The tray bridges a switch's live chambers and carries its steel spring drive. Datum, in mm: shaft axis, and the tray's seat on the base.

- M4 nuts: in the seat at x ±133.5 and y ±38; in pillars 6.5 lower, at x ±65, y ±7.
- Spring trunnions at x ±98 stand 3 up. Their 8 diameter spigots bear over 2.1. Each spring pushes 430 N for years, 840 N briefly, half on a cover 21 up.
- A cam drum, 33.2 diameter, ends 0.9 up and needs a bearing. Driver teeth, 26.2 radius, turn from 1.2 up.
- Guide pins, 10 diameter, end 2.5 up at x ±118. Return springs, 6.6 bore, push up beside them at y ±12.
- At ON, eight buffers (270 N/mm each) round the pillars strike 4.5 below the seat with 8 J.
- Carrier fins at the pillars and stems at the shaft rise through; keep arc gas out.
- Live contacts stand 23.6 from the long axis at x ±32.5 and ±97.5.
- The lid's roof is 25.3 up. Its long ribs, 1.6 thick at y ±22.3, hang 3 down from it.
- A setting fork, 2.5 thick, holds each spring short at x ±107, and is drawn out sideways once the cover is screwed down.

2,000 yearly.

The tray must insulate, run warm and bear springs for years without creeping, so it is compression-moulded in SMC. At the peak each spigot presses with 840/2 = 420 N on 8 x 2.1 mm, or 25 MPa.

It is a trough 288 mm long with 3 mm floor and side walls, which widens in the middle to a round bowl. The bowl's inner radius of 26.8 mm clears the driver's teeth by 0.6. A 33.6 mm hole in its floor is the cam's upper bearing.

The buffers' blow is √(2 x 8 J x 8 x 270 N/mm) = 5.9 kN. They land on two anvils 7.5 mm thick, each screwed to its pillar. The force goes into four M4 screws, 1.5 kN each, and not through the tray's ends.

Under the floor, bores of 10.15 mm hold the guide pins, and pegs of 6 mm centre the return springs. Keels and tabs close round the fins and stems against arc gas.

The end screws are 267 mm apart, where shrinkage scatters most, so their holes are slots of 4.5 x 5.5 mm.

The part in build123d (millimetres):

```python
"""Drive tray. Bridges the chambers and keeps the steel drive apart from the poles.
Tray and spring covers are thermosets, since they bear the springs for good, close to the warm contacts.
X and Y count from the shaft's axis, Z from the switch's mounting plate, 64 below the tray's seat."""

from math import hypot, radians, tan
from build123d import *

DRAFT = 1
BORE_DRAFT = 0.5
ROOT_R, EDGE_R = 1, 1
WALL_R = 1.5
PLAY = 0.2  # a side, round what sits or runs in a moulding
SNUG = 0.1  # a side, round what a moulding locates
SEAT_PLAY = 0.3  # a side, round what is screwed down in a moulding
END_PLAY = 0.4  # lengthwise, for what lies between two pieces
SIDES = (-1, 1)
M4_CLEAR = 4.5
M4_SLOT_L = 5.5  # at the far screws of long mouldings, whose shrinkage scatters
POLE_PITCH = 65
SWITCH_H = 129
SWITCH_TOP = 92
SWITCH_FLOOR = 4
SLIT = 0.35
LID_WALL = 2.7
LID_RIB = 1.6
LID_RIB_Y = 22.3
GAP, LAND = 10, 7  # from horn to knife at OFF; flat on flat at ON
HORN_H = 2
BEVEL_H = 6
STROKE = GAP + HORN_H + BEVEL_H + LAND
BLADE_H = 20
POCKET_W = 22.4
CARRIER_W, CARRIER_FLOOR, CARRIER_WALL, WEB_H, WEB_Y = 38.6, 3.4, 2.5, 21.5, 15
CARRIER_H = 2 * CARRIER_FLOOR + BLADE_H + PLAY
BRIDGE_L = POLE_PITCH - POCKET_W - 2 * CARRIER_WALL
RING_FLAT, RING_Y, WELL_R = 12.5, 23.9, 19.1
OVERRUN = 3.5  # room beyond each end of the stroke, in which the buffers stop the carrier
CARRIER_Z = SWITCH_FLOOR + OVERRUN
HIGHEST_Z = CARRIER_Z + STROKE + OVERRUN
CARRIER_STOP_Z, ANVIL_Z = HIGHEST_Z + CARRIER_H, HIGHEST_Z + WEB_H
FIN_L, FIN_H, STEM_BACK, STEM_Y, STEM_H = 9, 51.4, 9.5, 20.1, 54.6
STEM_RIB_X = 6.5
STEM_RIB_Y = 18
RAMP_X = 11
PILLAR_SCREW_Y = 7
PILLAR_GRIP = 5
PILLARS = [(s * POLE_PITCH, 0) for s in SIDES]
PILLAR_SCREWS = [(x, s * PILLAR_SCREW_Y) for x, _ in PILLARS for s in SIDES]
BUFFER_ROOM_D = 12
BUFFER_AT = (13, 7)
ANVIL_SINK = 2
GUIDE_X = 118
GUIDE_L = 65
GUIDE_Z = 1.5
GUIDES = [(s * GUIDE_X, 0) for s in SIDES]
GUIDE_SEAT_D = 10.15
GUIDE_BOSS_D = 16
GUIDE_CAP_H = 1.5
RETURN_Y = 12
RETURN_PEG_D = 6
RETURN_PEG_L = 20
RETURNS = [(s * GUIDE_X, s * RETURN_Y) for s in SIDES]
CAM_R = 16.6
TRAY_L, TRAY_W, TRAY_R, TRAY_WALL, TRAY_FLOOR, TRAY_Z, TRAY_TOP = 288, 42, 4.5, 3, 3, 64, 85
TRAY_BOWL_R, TRAY_BOWL_FLOOR, TRAY_BELLY_W, TRAY_BELLY_X = 29.8, 2, 48, (20, 44)
TRAY_CHEEK, TRAY_TAB_X, TRAY_KEEL_T = (15, 44.2), 14.5, 14
TRAY_SCREW_X, TRAY_SCREW_Y, FORK_X, FORK_W, FORK_Z = 133.5, 38, 107, 9, 70.5
POST_D = 13
POST_WELL_D = 9
EAR_W = 26
EAR_Y = 44
EAR_R = 5
TRUNNION_X = 98
SPIGOT_D = 8
SPIGOT_L = 2.6
SPIGOT_PLAY = 0.2
TRUNNION_BOSS_DROP = 0.7


def rect(w, h, r=0, at=((0, 0),), turn=0):
    with BuildSketch() as sketch:
        with Locations(*at):
            RectangleRounded(w, h, r, turn) if r else Rectangle(w, h, turn)
    return sketch.sketch


def disc(d, at=((0, 0),)):
    with BuildSketch() as sketch:
        with Locations(*at):
            Circle(d / 2)
    return sketch.sketch


def screw_slot(at):
    """A clearance hole for M4, lengthened along X."""
    with BuildSketch() as sketch:
        with Locations(*at):
            SlotOverall(M4_SLOT_L, M4_CLEAR)
    return sketch.sketch


def outline(*corners, r=0):
    with BuildSketch() as sketch:
        with BuildLine():
            Polyline(*corners, close=True)
        make_face()
        if r:
            fillet(sketch.vertices(), r)
    return sketch.sketch


def pad(sketch, z0, z1, taper=0, mode=Mode.ADD):
    """Extrudes the sketch from z0 to z1; with a taper it narrows toward z1, with a negative one it widens."""
    neutral = Plane((0, 0, z0), z_dir=(0, 0, z1 - z0))
    solids = extrude(Pos(0, 0, z0) * sketch, abs(z1 - z0), dir=neutral.z_dir, mode=Mode.PRIVATE).solids()
    if taper:
        solids = [s.draft(s.faces().filter_by(Plane.XY, reverse=True), neutral, taper) for s in solids]
    add(solids, mode=mode)


def pocket(sketch, z0, z1, taper=0):
    pad(sketch, z0, z1, taper, Mode.SUBTRACT)


def level(part, z):
    """The edges that lie at the height z."""
    return part.edges().filter_by(lambda e: all(abs((e @ t).Z - z) < 0.001 for t in (0, 0.3, 1)))


def roots(part, z):
    """The edges round what stands on the flat faces at the height z."""
    faces = part.faces().filter_by(Plane.XY).filter_by_position(Axis.Z, z - 0.001, z + 0.001)
    return [edge for face in faces for wire in face.inner_wires() for edge in wire.edges()]


def sharp_edges(part, sense):
    """The edges at which two faces meet in a ridge (sense 1) or in a hollow (sense -1)."""
    def sharp(edge):
        (first, along), (second, _) = sides[edge]
        return sense * first.normal_at(along @ 0.5).cross(second.normal_at(along @ 0.5)).dot(along % 0.5) > 0.2

    sides = {}
    for face in part.faces():
        for edge in face.edges():
            sides.setdefault(edge, []).append((face, edge))
    return ShapeList(edge for edge in sides if len(sides[edge]) == 2 and sharp(edge))


def inside_corners(part):
    return sharp_edges(part, -1)


def both_sides(half):
    """A line that is symmetric about X = 0, from its right half."""
    return [(-x, y) for x, y in reversed(half)] + half


def mirrored(x, y):
    return sorted({(sx * x, sy * y) for sx in SIDES for sy in SIDES})


def beam_plan(length, play=0):
    """The carrier's beam, which widens round the cam; with play, its room."""
    half = [(RING_FLAT + play, RING_Y + play), (RING_FLAT + RING_Y - CARRIER_W / 2 + play, CARRIER_W / 2 + play), (length / 2, CARRIER_W / 2 + play)]
    return outline(*half, *[(x, -y) for x, y in reversed(half)], *[(-x, -y) for x, y in half], *[(-x, y) for x, y in reversed(half)])


def buffer_plan(inset):
    """The room in which the four buffers round each pillar bulge."""
    return rect(*[2 * (at - inset) + BUFFER_ROOM_D for at in BUFFER_AT], BUFFER_ROOM_D / 2 - inset, PILLARS)


def stem_windows(back=-STEM_BACK, inner=STEM_Y):
    width, outer = RAMP_X - back + 2 * SLIT, RING_Y + SNUG + STEM_H * tan(radians(BORE_DRAFT)) + SLIT
    return rect(width, outer - inner + PLAY, at=[(s * (RAMP_X + back) / 2, s * (outer + inner - PLAY) / 2) for s in SIDES])


def fin_windows():
    lean = FIN_H * tan(radians(BORE_DRAFT))
    inner, outer = WEB_Y - lean - SLIT, CARRIER_W / 2 + SNUG + lean + SLIT
    return rect(FIN_L + 2 * PLAY, outer - inner, at=mirrored(POLE_PITCH, (inner + outer) / 2))


def tray_plan(inset, length=None):
    """A trough with a belly in which the springs swing, a round bowl for driver and crank, and cheeks outside the carrier's fins."""
    half = [(TRAY_BELLY_X[0], TRAY_BELLY_W / 2 - inset), (TRAY_BELLY_X[1], TRAY_W / 2 - inset)]
    with BuildSketch() as plan:
        RectangleRounded(length or TRAY_L - 2 * inset, TRAY_W - 2 * inset, TRAY_R - inset)
        add(outline(*both_sides(half + [(x, -y) for x, y in reversed(half)])))
        Circle(TRAY_BOWL_R - inset)
        if inset <= 0:
            add(rect(*[size - 2 * inset for size in TRAY_CHEEK], at=PILLARS))
    return plan.sketch


floor, bowl, trunnions = TRAY_Z + TRAY_FLOOR, CARRIER_STOP_Z + TRAY_BOWL_FLOOR, mirrored(TRUNNION_X, 0)
with BuildPart() as room:
    pad(tray_plan(TRAY_WALL, 2 * TRAY_SCREW_X + POST_D), floor, TRAY_TOP, -BORE_DRAFT)
    pad(disc(2 * (TRAY_BOWL_R - TRAY_WALL)), floor, bowl, BORE_DRAFT)
    fillet(level(room, floor).filter_by(lambda e: hypot(e.center().X, e.center().Y) > TRAY_BOWL_R - TRAY_WALL + SNUG), WALL_R)
    pocket(disc(GUIDE_BOSS_D, GUIDES), floor, floor + GUIDE_CAP_H, DRAFT)
    fillet(roots(room, floor), ROOT_R / 2)
with BuildSketch() as tabs:
    add(beam_plan(BRIDGE_L, END_PLAY) & rect(2 * TRAY_TAB_X, SWITCH_H))
    add([disc(2 * (WELL_R + SNUG)), stem_windows(inner=WEB_Y)], mode=Mode.SUBTRACT)
with BuildSketch() as collars:
    Circle(TRAY_BOWL_R - END_PLAY)
    Circle(TRAY_BOWL_R - TRAY_WALL + END_PLAY, mode=Mode.SUBTRACT)
    Rectangle(TRAY_L, 2 * (LID_RIB_Y + SEAT_PLAY) + LID_RIB, mode=Mode.SUBTRACT)
with BuildPart() as tray:
    pad(tray_plan(0), TRAY_Z, TRAY_TOP, BORE_DRAFT)
    pad(rect(EAR_W, 2 * EAR_Y, EAR_R), TRAY_Z, floor, DRAFT)
    fillet(level(inside_corners(tray), floor), WALL_R)
    add(room.part, mode=Mode.SUBTRACT)
    # Outside the lid's long ribs, the bowl's rim rises to the roof and parts the two middle poles
    pad(collars.sketch, TRAY_TOP, SWITCH_TOP - LID_WALL - SEAT_PLAY, DRAFT)
    # A notch beside each trunnion passes the fork that holds its spring short until the cover is screwed down
    for s in SIDES:
        pocket(rect(FORK_W, TRAY_W / 2, at=[(s * FORK_X, s * TRAY_W / 2)]), TRAY_TOP, FORK_Z, DRAFT)
    # Under the floor: bosses for trunnions and guide pins, and pegs for the return springs
    pad(disc(GUIDE_BOSS_D, trunnions), TRAY_Z, CARRIER_STOP_Z - TRUNNION_BOSS_DROP, DRAFT)
    pad(disc(GUIDE_BOSS_D, GUIDES), TRAY_Z, CARRIER_STOP_Z, DRAFT)
    pad(disc(RETURN_PEG_D, RETURNS), TRAY_Z, TRAY_Z - RETURN_PEG_L, DRAFT)
    fillet(roots(tray, TRAY_Z), SEAT_PLAY)
    chamfer(level(tray, TRAY_Z - RETURN_PEG_L), EDGE_R)
    pad(disc(2 * TRAY_BOWL_R), TRAY_Z, CARRIER_STOP_Z, DRAFT)
    # Two thick anvils, each screwed to a pillar, take the buffers' blow at ON. Their keels close round the fins, as four tabs do round the stems
    pad(buffer_plan(2 * SEAT_PLAY), TRAY_Z, ANVIL_Z + ANVIL_SINK, DRAFT)
    pad(rect(TRAY_KEEL_T, CARRIER_W + 2 * SLIT, ROOT_R, PILLARS), TRAY_Z, ANVIL_Z, BORE_DRAFT)
    pad(tabs.sketch, CARRIER_STOP_Z, ANVIL_Z, BORE_DRAFT)
    for z in (ANVIL_Z, TRAY_TOP):
        pocket(fin_windows(), TRAY_Z, z, -BORE_DRAFT)
    pocket(stem_windows() + stem_windows(STEM_RIB_X, STEM_RIB_Y), CARRIER_STOP_Z, bowl)
    pocket(disc(POST_WELL_D, PILLAR_SCREWS), floor, ANVIL_Z + PILLAR_GRIP, DRAFT)
    pocket(disc(M4_CLEAR, PILLAR_SCREWS), ANVIL_Z, ANVIL_Z + PILLAR_GRIP, -DRAFT)
    # The bowl's floor bears the cam's head
    pocket(disc(2 * (CAM_R + PLAY)), CARRIER_STOP_Z, bowl)
    pocket(disc(SPIGOT_D + SPIGOT_PLAY, trunnions), floor, floor - SPIGOT_L - SNUG)
    pocket(disc(GUIDE_SEAT_D, GUIDES), CARRIER_STOP_Z, GUIDE_Z + GUIDE_L + SEAT_PLAY)
    pocket(disc(M4_CLEAR, mirrored(0, TRAY_SCREW_Y)), TRAY_Z, floor)
    pocket(screw_slot(mirrored(TRAY_SCREW_X, 0)), TRAY_Z, floor)

result = tray.part
```
